Four of these blocks hang the battery cradle of a farm drone between its side beams. Each fills the 32.5 mm between a beam's inner face and the cradle's 2.5 mm side sheet. Two M4 × 40 screws, one 38 mm above the other, pass from inside the cradle through the block into threads in the beam's 4 mm wall. The battery weighs 10.4 kg, and landings reach three times its weight. The two pairs of blocks stand 112 mm apart along the beams, and the battery's middle lies 83.5 mm behind the front pair, so each rear block carries about 114 N downward and each front one about 39 N. It gets wet and meets fertiliser. The yearly need is 1,600.

The load is small even on a rear block: 10.4 × 9.81 × 3 × 83.5 / 112 / 2 = 114 N. What matters is a true 32.5 mm width and two flat faces that the screws can clamp. A 6063-T6 profile gives both as extruded, so each block needs only a saw cut and two 4.5 mm holes before tumbling and anodising.

The section is 48 mm high, and the piece is 24 mm long. Two slots, 22.5 × 11 mm, run through it and take out over a quarter of the metal. They leave 5 mm at each clamped face and a 4 mm web between them. The screws pass through the solid bands above and below, so tightening presses on solid metal and not on a hollow. A year's blocks use only about 40 m of profile, so one die and a small order are enough.

The part in FreeCAD (millimetres):

```python
"""Hanger."""

import FreeCAD as App
import Part
from FreeCAD import Vector


SIDES = (1, -1)
BEAM_X = 165
BEAM_W = 30
BEAM_IN = BEAM_X - BEAM_W / 2
CRADLE_IN = 115
CRADLE_T = 2.5
HANGER_L = 24
HANGER_H = 48
HANGER_SCREW_Z = 19
HANGER_W = BEAM_IN - CRADLE_IN - CRADLE_T
CLEAR = {3: 3.4, 4: 4.5, 5: 5.5, 6: 6.6, 8: 9}


def slot(z, length, width):
    """A slot along x, centred at height z, through the hanger's length."""
    r = width / 2
    x = length / 2 - r
    y = -HANGER_L / 2
    outline = Part.Wire([
        Part.LineSegment(Vector(-x, y, z - r), Vector(x, y, z - r)).toShape(),
        Part.Arc(Vector(x, y, z - r), Vector(x + r, y, z), Vector(x, y, z + r)).toShape(),
        Part.LineSegment(Vector(x, y, z + r), Vector(-x, y, z + r)).toShape(),
        Part.Arc(Vector(-x, y, z + r), Vector(-x - r, y, z), Vector(-x, y, z - r)).toShape(),
    ])
    return Part.Face(outline).extrude(Vector(0, HANGER_L, 0))


def hanger_holes():
    return [
        Part.makeCylinder(CLEAR[4] / 2, HANGER_W + 1, Vector(-HANGER_W / 2, 0, up * HANGER_SCREW_Z), Vector(1, 0, 0))
        for up in SIDES
    ]


hanger = Part.makeBox(HANGER_W, HANGER_L, HANGER_H, Vector(-HANGER_W / 2, -HANGER_L / 2, -HANGER_H / 2))
hanger = hanger.makeFillet(1.5, [e for e in hanger.Edges if e.BoundBox.YLength > HANGER_L / 2])
hanger = hanger.cut([slot(up * 15 / 2, HANGER_W - 10, 11) for up in SIDES])
hanger = hanger.cut(hanger_holes())

result = hanger
Part.show(result)
```
